High on a dumpling machine, a flat-topped box-section arm carries a motor under a hood. Behind the hood the arm's top needs a cover that sheds flour and splashes and wipes clean. Datum: the motor's axis along the arm, and the arm's top face.

- The arm is 140 mm wide. Its closed end is at 423 mm.
- The hood's flat back stands at 138 mm, and its top is far higher than this cover. The back's upright corners are rounded to 9.5 mm.
- The arm has an M5 thread in each side, 394 mm along and 11 mm below the top face.
- The cover must come off without disturbing the hood, and mustn't tip or rattle.
- It carries no load but its own weight.
- One for each machine, 40 a year.

A shallow folded pan does this with two screws. It is 1.5 mm stainless 304, laser-cut and bent, which needs no tooling of its own and no paint.

Three edges have flanges 39 mm deep: both sides and the far end. The fourth edge is open and stops 0.5 mm from the hood's back, so the pan can be drawn off along the arm. Beside the hood's rounded corners the gap as drawn is over 3 mm wide, and lets flour and splashes in under the pan. A self-adhesive strip of closed-cell EPDM foam, 10 mm wide and 20 mm high, must fill the 19.5 mm between pan and arm along this edge. Inside, side flanges 140 mm apart would leave no play on the arm, and a pan bent a little narrow wouldn't go on. So they are 140.75 mm apart, and may come out of the press at 140.5 to 141 mm; the screws then draw the flanges in. The pan's top is 21 mm above the arm.

One 5.5 mm hole in each side meets the arm's threads. Two screws in line would let the pan tip forward, but the end flange bears on the arm's closed end and stops that. The corners have small reliefs, so that the three bends don't tear. Left open, each would be a hole about 3 mm wide in the top with a 0.4 mm slit below it, which lets water in and holds flour. So both corners are welded shut after bending, and ground flush.

CAD program (build123d, mm):

```python
"""Arm lid. x runs along the arm from the motor's axis; z is measured up from the floor, so the arm's top face is at 1774."""

from build123d import *

UP = (0, 0, 1)
RIGHT = (1, 0, 0)
BACK = (0, 1, 0)
CUT = Mode.SUBTRACT
SIDES = (1, -1)
HOME = Location()
SKIN = 1.5  # covers and skirts
CLEARANCE = {3: 3.4, 4: 4.5, 5: 5.5, 6: 6.6, 8: 9, 10: 11, 12: 13.5, 16: 17.5}  # ISO 273, medium


def aim(point, way, x_dir=None):
    """The place at a point whose z looks along way; on a lying axis x points up."""
    return Location(Plane(point, x_dir or (UP if abs(Vector(way).Z) < 0.5 else RIGHT), way))


def copies(piece, *numbers):
    """Names of copies: copies("Pin", 3) gives 1 to 3, copies("Pin", 4, 6) gives 4 to 6."""
    return [f"{piece}-{n}" for n in range(numbers[0] if len(numbers) > 1 else 1, numbers[-1] + 1)]


class Screws:
    """A pattern of like screws: the way their heads face, and the points on which the heads bear, repeated in each of the frames."""
    patterns = []
    styles = {"cap": ("Cap screw", "ISO4762"), "button": ("Button screw", "ISO7380"), "hex": ("Hex bolt", "ISO4017"), "set": ("Set screw", "ISO4026")}

    def __init__(self, style, d, length, way, points, frames=(HOME,), body="frame"):
        self.style, self.d, self.length, self.body = style, d, length, body
        self.piece, self.standard = (f"{word} M{d}x{length}" for word in self.styles[style])
        self.local = [aim(point, way) for point in points]
        self.places = [frame * place for frame in frames for place in self.local]
        before = len(self.all_of(self.piece))
        self.names = copies(self.piece, before + 1, before + len(self.places))
        self.patterns.append(self)

    @classmethod
    def all_of(cls, piece):
        return [place for pattern in cls.patterns if pattern.piece == piece for place in pattern.places]


def across(axis, at):
    """The plane across an axis. Its coordinates are (y, z), (x, z) or (x, y)."""
    return {"x": Plane.YZ.offset(at), "y": Plane.XZ.offset(-at), "z": Plane.XY.offset(at)}[axis]


def outline_on(plane, outline):
    """A polygon; a third number at a corner is its radius."""
    with BuildSketch() as sketch:
        Polygon(*[corner[:2] for corner in outline], align=None)
        for radius in sorted({corner[2] for corner in outline if len(corner) > 2 and corner[2]}):
            corners = [Vector(corner[:2]) for corner in outline if corner[2:] == (radius,)]
            fillet([v for v in sketch.vertices() if any((Vector(v) - c).length < 1e-4 for c in corners)], radius)
    return plane * sketch.sketch


def box(u0, u1, v0, v1, radius=0):
    return [(u0, v0, radius), (u1, v0, radius), (u1, v1, radius), (u0, v1, radius)]


def prism(axis, start, end, outline, mode=Mode.ADD):
    extrude(outline_on(across(axis, start), outline), amount=end - start, dir={"x": RIGHT, "y": BACK, "z": UP}[axis], mode=mode)


def sunk(places, d, depth, above=0):
    with Locations(*[place * Pos(0, 0, (above - depth) / 2) for place in places]):
        Cylinder(d / 2, depth + above, mode=CUT)


def clear(*patterns, frame=HOME):
    """Clearance holes for screw patterns; frame is the piece's place among them."""
    for screws in patterns:
        sunk([frame.inverse() * place for place in screws.local], CLEARANCE[screws.d], screws.length)


def strip(line, t, radius=None):
    """The section of a folded strip, t thick to the left of a line; its inside radius is t unless one is given."""
    radius = radius or t
    points = [Vector(point) for point in line]
    ways = [(b - a).normalized() for a, b in zip(points, points[1:])]
    face, back = [], []
    for point, before, after in zip(points, [ways[0], *ways], [*ways, ways[-1]]):
        turn = before.cross(after).Z
        other = point + Vector(UP).cross(before + after) * (t / (1 + before.dot(after)))
        radii = (0, 0) if abs(turn) < 1e-6 else (radius + t, radius) if turn > 0 else (radius, radius + t)
        face.append((point.X, point.Y, radii[0]))
        back.append((other.X, other.Y, radii[1]))
    return face + back[::-1]


def tray(axis, face, toward, outline, depths, t=SKIN):
    """A folded pan: its outer face lies at face, and each edge of the anticlockwise outline has a flange of that depth (or 0), toward + or - the axis."""
    plane, rise = across(axis, face), Vector({"x": RIGHT, "y": BACK, "z": UP}[axis]) * toward
    corners, count = [plane.from_local_coords(corner[:2]) for corner in outline], len(outline)
    ways = [(corners[(k + 1) % count] - corners[k]).normalized() for k in range(count)]
    inward = [plane.z_dir.cross(way) for way in ways]
    floor = [corners[k] + inward[k] * 2 * t * bool(depths[k]) + inward[k - 1] * 2 * t * bool(depths[k - 1]) for k in range(count)]
    prism(axis, face, face + toward * t, [tuple(plane.to_local_coords(point))[:2] for point in floor])
    for k, depth in enumerate(depths):
        if depth:
            gaps = [0.5 * t * bool(depths[(k + side) % count]) for side in (-1, 1)]  # corner reliefs
            start, length = floor[k] + ways[k] * gaps[0], (floor[(k + 1) % count] - floor[k]).length - sum(gaps)
            ears = [1.3 * t * bool(gap) for gap in gaps]  # the flanges run on to meet at the corner
            for section, (before, after) in ((strip([(-t, 0), (2 * t, 0), (2 * t, depth)], t), (0, 0)), (box(t, 2 * t, 3 * t, depth), ears)):
                end = Plane(start - ways[k] * before, -inward[k], (-inward[k]).cross(rise))
                extrude(outline_on(end, section), amount=before + length + after, dir=ways[k])


HOPPER_X = -315
ARM_TURN = -101
ARM_TOP = 1774
ARM_HALF = 70
ARM_TAIL = 418
ARM = Pos(HOPPER_X, 0, 0) * Rot(0, 0, ARM_TURN)  # x runs from the motor's axis along the arm
ARM_END_T = 5
HOOD_BACK = 138
HOOD_LOW = 1756
ARM_LID_TOP = 1795
LID_PLAY = 0.75  # both sides together, give or take 0.25 for bending; the screws draw the flanges in
LID_HALF, LID_END = ARM_HALF + LID_PLAY / 2 + SKIN, ARM_TAIL + ARM_END_T + SKIN  # outer faces of the flanges
RELIEF = 2.5 * SKIN  # from these faces to where the bends end at a corner
HOOD_SCREWS = [Screws("button", 5, 8, (0, side, 0), [(x, side * LID_HALF, ARM_TOP - 11) for x in (ARM_TAIL - 24,)], [ARM]) for side in SIDES]

def corner_weld(side):
    """Shuts a corner's relief. Ground flush, the weld carries both bends on until they meet in a mitre."""
    x, y, r = LID_END, side * LID_HALF, RELIEF
    inner, outer = (x - r, y - side * r), (x + r, y + side * r)
    side_fold = [(y, HOOD_LOW), (y, ARM_LID_TOP), (y - 2 * side * r, ARM_LID_TOP)][::side]
    end_fold = [(x, HOOD_LOW), (x, ARM_LID_TOP), (x - 2 * r, ARM_LID_TOP)]
    for axis, at, fold, third in (("x", x, side_fold, (x - r, y + side * r)), ("y", y, end_fold, (x + r, y - side * r))):
        with BuildPart(mode=Mode.PRIVATE) as weld:
            prism(axis, at - 2 * r, at + 2 * r, strip(fold, SKIN))
            prism("z", HOOD_LOW - 1, ARM_LID_TOP + 1, [inner, outer, third], Mode.INTERSECT)
        add(weld.part)


deep = ARM_LID_TOP - HOOD_LOW
with BuildPart() as lid:
    tray("z", ARM_LID_TOP, -1, box(HOOD_BACK + 0.5, LID_END, -LID_HALF, LID_HALF), (deep, deep, deep, 0))
    for side in SIDES:
        corner_weld(side)
    clear(*HOOD_SCREWS)

result = lid.part
```
